The beam bridges a desktop robot and guides its head from side to side. The datum is mid-length, on the drive motor's mounting face, midway between the rails; "ahead" is toward the operator.

- Uprights: flat faces 350 mm left and right.
- Two 12 mm rails, 605 mm long with their middle 7 mm left, 21 mm above and below the datum, seated 26 mm ahead, with holes for M3 screws every 25 mm. From each end, every second hole is used.
- Motor: 57 mm square, 56 long, 38.1 mm pilot, holes 47.14 mm square, axis 310 mm right, shaft pointing ahead. It must be replaceable.
- Belt idler 325 mm left; the belt pulls 250 N.
- The saddle's underside passes 39 mm ahead.
- Also screwed on in front: the idler's fork, a steady for the end of the motor's shaft, a home sensor 325 mm left in line with the upper rail, and end stops in line with the lower rail, their faces 326 mm left and 312 mm right.
- A cable chain lies on top, 45 mm up, its foot screwed on 276 mm left and 21 mm behind, and its cables come out of the beam at the left.
- The carriage weighs 100 N at most, acting up to 170 mm ahead of the beam's middle. The tip, 230 mm below, should move under 0.05 mm.
- 400 a year.

Bending and twist both move the tip, so I want a closed box with the rails on its front. A 6063 extrusion gives that at 90 mm high and 95 mm deep, with far less cutting than solid bar.

Behind the 6 mm motor wall is a chamber 82 x 53 mm with 4 mm walls. In front, the section is an open channel with two ribs for the rails. Their seats and one locating shoulder are routed after sawing. The top and bottom walls end 38 mm ahead, 1 mm short of the saddle.

100 N at the middle bends the beam about 0.005 mm. The 17 N m of twist turns it some 0.00008 rad, or 0.02 mm at the tip.

The motor goes in through a 110 x 61 mm window in the back, which also gives its last 3 mm room. Seven ports in the section are tapped M4 for the uprights. A 22 mm hole in the top lets the cables out.

The part in CadQuery (millimetres):

```python
"""Beam. From the datum, X points right, Y up and Z ahead."""

import math
from itertools import product as combinations
import cadquery as cq


def both(size, middle=0):
    return (middle - size, middle + size)


def row(middle, pitch, count):
    return tuple(middle + pitch * (k - (count - 1) / 2) for k in range(count))


def grid(*axes):
    return list(combinations(*(a if isinstance(a, (tuple, list)) else (a,) for a in axes)))


PITCH = {3: 0.5, 4: 0.7}
CORE = {3: 2.5, 4: 3.3}
LEAD_IN = 0.5
BASE_HALF = 350
WALL = 6
SADDLE_Z = 39
SADDLE_L = 92
BELT_PITCH = 3
PITCH_LINE = 0.38
XY_TEETH = 20
MOTOR_HOLES = 47.14
MOTOR_PILOT = 38.1
STEADY_SCREWS = grid(23, both(5.5))
GUIDES = {12: dict(height=13, pitch=25)}  # MGN12C
DATUM_W = 2.5
DATUM_H = 2
FORK_LOCKS = (19, 28)
IDLER_TEETH = 20
BUFFERS = {"Buffer": (12, 20)}
BLOCK_SCREWS = (11.5, 19.5)
SENSOR_SCREWS = both(9.5)
SENSOR_WAY_D = 5.5


def pulley_radius(teeth):
    return round(teeth * BELT_PITCH / 2 / math.pi - PITCH_LINE, 2)


class Drive:
    """The layout of one belt axis along its travel: where the saddle stands and where its travel ends, and the places of its parts."""

    def __init__(self, ends, size, rails, rail_holes, every, teeth, belt, idler, motor, sensor, sensor_way, buffer, pillars):
        self.rails = rails
        self.belt = belt
        self.motor = motor
        self.sensor = sensor
        self.sensor_way = sensor_way
        guide = GUIDES[size]
        self.seat = SADDLE_Z - guide["height"]
        middle = sum(ends) / 2
        self.datum = rails[0] - size / 2
        fork = belt + pulley_radius(teeth) - pulley_radius(IDLER_TEETH)  # the clamped strand runs parallel to the rails
        holes = row(0, guide["pitch"], rail_holes)[:(rail_holes + 1) // 2:every]
        self.rail_screws = grid(sorted({x for hole in holes for x in both(hole, middle)}), rails)
        self.motor_screws = grid(both(MOTOR_HOLES / 2, motor), both(MOTOR_HOLES / 2, belt))
        self.steady_screws = [(motor + x, belt + y) for x, y in STEADY_SCREWS]
        self.lock_screws = grid([idler + x for x in FORK_LOCKS], fork)
        reach = SADDLE_L / 2 + BUFFERS[buffer][1]
        self.buffer_seats = (ends[0] - reach - pillars[0], ends[1] + reach + pillars[1])
        self.sensor_screws = grid([sensor + x for x in SENSOR_SCREWS], rails[-1])


X_DRIVE = Drive(ends=(-260, 246), size=12, rails=both(21), rail_holes=24, every=2,
                teeth=XY_TEETH, belt=0, idler=-325, motor=310, sensor=-325, sensor_way=31.5,
                buffer="Buffer", pillars=(0, 0))
BEAM_H, BEAM_FRONT, BEAM_BACK, BEAM_WALL = 90, 38, -57, 4
BEAM_X = 398
BEAM_PORTS = [(32, 39.5, 270), (32, -39.5, 90), (4.5, 39.5, 0), (4.5, -39.5, 0), (-16, 39.5, 270), (-48, 39.5, 270), (-48, -39.5, 90)]  # (depth, height, opening)
BEAM_RIB = (15, 27.5)
BEAM_EXIT, BEAM_EXIT_D = -316, 22
WINDOW_X = 288
WINDOW = (110, 61)
WINDOW_R = 6.5
LID_SCREWS = grid(both(53), both(34))
CHAIN_X = 419
CHAIN_Y = 253
CHAIN_END_HOLE = 23
CHAIN_END_SCREWS = both(11.5)


def level(z):
    return cq.Workplane("XY", origin=(0, 0, z))


def section():
    return cq.Workplane("YZ", origin=(-BASE_HALF, 0, 0))


def bar(ys, zs):
    """A square-edged bar over the whole length of the beam."""
    return (
        section()
        .center(sum(ys) / 2, sum(zs) / 2)
        .rect(abs(ys[1] - ys[0]), abs(zs[1] - zs[0]))
        .extrude(2 * BASE_HALF)
    )


def drill(body, face, points, d, depth):
    """Holes from a workplane, with the depth along its normal."""
    return body.cut(face.pushPoints(points).circle(d / 2).extrude(depth))


def tap(body, face, points, m, depth, blind=True):
    body = drill(body, face, points, m, depth)
    if blind:
        body = drill(body, face, points, CORE[m], depth + math.copysign(2 * PITCH[m], depth))
    return body


def screw_ports(body, ports, m):
    """Ports at the tap's core size, each slit open in its direction."""
    r = m / 2 + 2
    wall = BEAM_H / 2 - BEAM_WALL + 1
    for z, y, _ in ports:
        side = math.copysign(1, y)
        body = body.union(
            section()
            .moveTo(side * wall, z - r)
            .lineTo(y, z - r)
            .threePointArc((y - side * r, z), (y, z + r))
            .lineTo(side * wall, z + r)
            .close()
            .extrude(2 * BASE_HALF)
        )
    body = drill(body, section(), [(y, z) for z, y, _ in ports], CORE[m], 2 * BASE_HALF)
    slit = m / 2 + 2.2
    for z, y, opening in ports:
        body = body.cut(
            section()
            .transformed(rotate=(0, 0, 90 - opening), offset=(y, z, 0))
            .center(slit / 2, 0)
            .rect(slit, 2 * CORE[m] * 0.28)
            .extrude(2 * BASE_HALF)
        )
    return body


def beam_profile():
    inner = BEAM_H / 2 - BEAM_WALL
    body = (
        bar(both(BEAM_H / 2), (BEAM_BACK, BEAM_FRONT)).edges("|X").fillet(1)
        .cut(bar(both(inner), (BEAM_BACK + BEAM_WALL, 0)).edges("|X").fillet(1))
        .cut(bar(both(inner), (WALL, BEAM_FRONT + 2)).edges("|X").fillet(1))
    )
    for s in both(1):
        body = body.union(bar((s * BEAM_RIB[0], s * BEAM_RIB[1]), (1, X_DRIVE.seat)))
    body = body.union(bar((X_DRIVE.datum - DATUM_W, X_DRIVE.datum), (1, X_DRIVE.seat + DATUM_H)))
    return screw_ports(body, BEAM_PORTS, 4)


def around(centre, offsets):
    return [(centre[0] + x, centre[1] + y) for x, y in offsets]


def drive_seats(body, drive):
    """What an axis profile needs for its motor, steady, fork, rails and sensor."""
    pilot = (MOTOR_PILOT + 0.1) / 2
    body = body.cut(
        cq.Workplane("XZ", origin=(drive.motor, drive.belt, 0))
        .polyline([(0, 0), (pilot + LEAD_IN, 0), (pilot, LEAD_IN), (pilot, 2), (27 / 2, 2), (27 / 2, WALL), (0, WALL)])
        .close()
        .revolve(360, (0, 0), (0, 1))
    )
    body = tap(body, level(0), drive.motor_screws, 4, 9)
    body = tap(body, level(WALL), drive.lock_screws + drive.steady_screws, 4, -WALL, blind=False)
    body = tap(body, level(drive.seat), drive.rail_screws + drive.sensor_screws, 3, -8)
    return drill(body, level(WALL), [(drive.sensor, drive.sensor_way)], SENSOR_WAY_D, -WALL)


BLOCK_HOLES = [(seat + side * x, X_DRIVE.rails[0]) for seat, side in zip(X_DRIVE.buffer_seats, both(1)) for x in BLOCK_SCREWS]
CHAIN_FEET = grid(-CHAIN_Y - CHAIN_END_HOLE, [BEAM_X - CHAIN_X + d for d in CHAIN_END_SCREWS])

piece = beam_profile()
piece = piece.cut(
    level(BEAM_BACK)
    .center(WINDOW_X, 0)
    .rect(*WINDOW)
    .extrude(BEAM_WALL)
    .edges("|Z")
    .fillet(WINDOW_R)
)
piece = drive_seats(piece, X_DRIVE)
piece = tap(piece, level(BEAM_BACK), around((WINDOW_X, 0), LID_SCREWS), 3, BEAM_WALL, blind=False)
piece = tap(piece, level(X_DRIVE.seat), BLOCK_HOLES, 4, -10)

top = cq.Workplane("XZ", origin=(0, BEAM_H / 2, 0))
piece = tap(piece, top, CHAIN_FEET, 3, BEAM_WALL, blind=False)
piece = drill(piece, top, [(BEAM_EXIT, BEAM_X - CHAIN_X)], BEAM_EXIT_D, 12)

for x, depth in ((-BASE_HALF, 13), (BASE_HALF, -13)):
    end = cq.Workplane("YZ", origin=(x, 0, 0))
    piece = tap(piece, end, [(y, z) for z, y, _ in BEAM_PORTS], 4, depth, blind=False)

result = piece
```
